The top of a steel box column has to be closed against dust, because cables run inside it. The column is 160 x 100 mm outside, with 6 mm walls and 12 mm outside corner radii. On top of the closure lies a 3 mm cover sheet that holds the upper end of a bellows of about 1 kg. Two M6 screws, 10 mm long, fix that sheet from above, 45 mm to each side of the column's centre on the long middle line. Nobody can reach inside the column afterwards. The yearly need is 40.

With no access from inside, the two M6 screws need threads in the closure itself. The screws are 10 mm long and pass 3 mm of sheet, so 7 mm is left for thread. An 8 mm plate takes all of it, and needs neither nuts nor bosses.

The load is only a light bellows, so thread length sets the thickness and strength does not. The outline repeats the column, 160 x 100 mm with 12 mm corners. The plate therefore lies flush and leaves no rim for the bellows to catch on.

S235 welds directly to the steel column. The seam runs all round to keep the dust out, and its bead is ground flush, or it would itself be a rim for the bellows to catch on. The blank is laser cut, then the two holes are drilled and tapped M6 at ±45 mm. At 40 a year a cutting file is all the tooling it needs.

The model, in FreeCAD:

```python
"""Tower lid. The column's centre is at x = 0, y = 585, and the lid's underside, which lies on the column, is at z = 0."""

import FreeCAD as App
import Part
from FreeCAD import Vector


class TOWER:
    w = 160
    d = 100
    wall = 6
    y = 585
    lid = 8


CAP_SCREWS = [(x, TOWER.y) for x in (-45, 45)]
t = TOWER.lid
holes = [(6, CAP_SCREWS)]

part = Part.makeBox(TOWER.w, TOWER.d, t, Vector(-TOWER.w / 2, TOWER.y - TOWER.d / 2, 0))
corners = [e for e in part.Edges if e.BoundBox.ZLength > t / 2]
part = part.makeFillet(2 * TOWER.wall, corners)

for d, points in holes:
    for x, y in points:
        part = part.cut(Part.makeCylinder(d / 2, t + 2, Vector(x, y, -1)))

result = part
Part.show(result)
```
